- Job: sets the distance between two ball bushings in one bore of a linear guide, and stops the second one while it is pressed in.
- Datum: the shoulder at the bottom of the 24 mm bore. The first bushing fills the bore up to 30 mm from it; the second must start at 33 mm.
- The bushings' end faces are flat from 16.8 to 23 mm diameter.
- A 16 mm rod slides through and must not touch.
- It goes in by hand, after the first bushing.
- Load: the pressing force only. In service the press fits hold the bushings.
- Clean, greased surroundings, -5 to 60 °C.
- 8,000 a year.

The gap fixes the length at 3 mm. The rest only has to drop in, bear squarely and stay off the rod.

A ring turned from 6061-T6 tube does that with little waste. It is parted off, then faced to length. The outside is 23.8 mm, 0.1 mm clear of the bore all round, so it slides down without a press. The 19 mm bore leaves 1.5 mm round the rod.

The bushings' flat faces then bear between 19 and 23 mm, an area of π/4 × (23² - 19²) = 132 mm², ample for a pressing force. Both outer edges have 0.3 mm chamfers, which help the ring into the bore.

The part in CadQuery (millimetres):

```python
"""Bushing spacer. An end face lies at z = 0, not the bore's shoulder; the ring fits either way round."""

import cadquery as cq

BREAK = 0.3
BUSHING_L = 30
BUSHING_PITCH = 33
SPACER_D, SPACER_BORE = 23.8, 19  # stops the second bushing
SPACER_L = BUSHING_PITCH - BUSHING_L

spacer = (
    cq.Workplane("XY")
    .circle(SPACER_D / 2)
    .extrude(SPACER_L)
    .edges("%CIRCLE")
    .chamfer(BREAK)
    .faces(">Z")
    .workplane()
    .hole(SPACER_BORE)
)

result = spacer
```
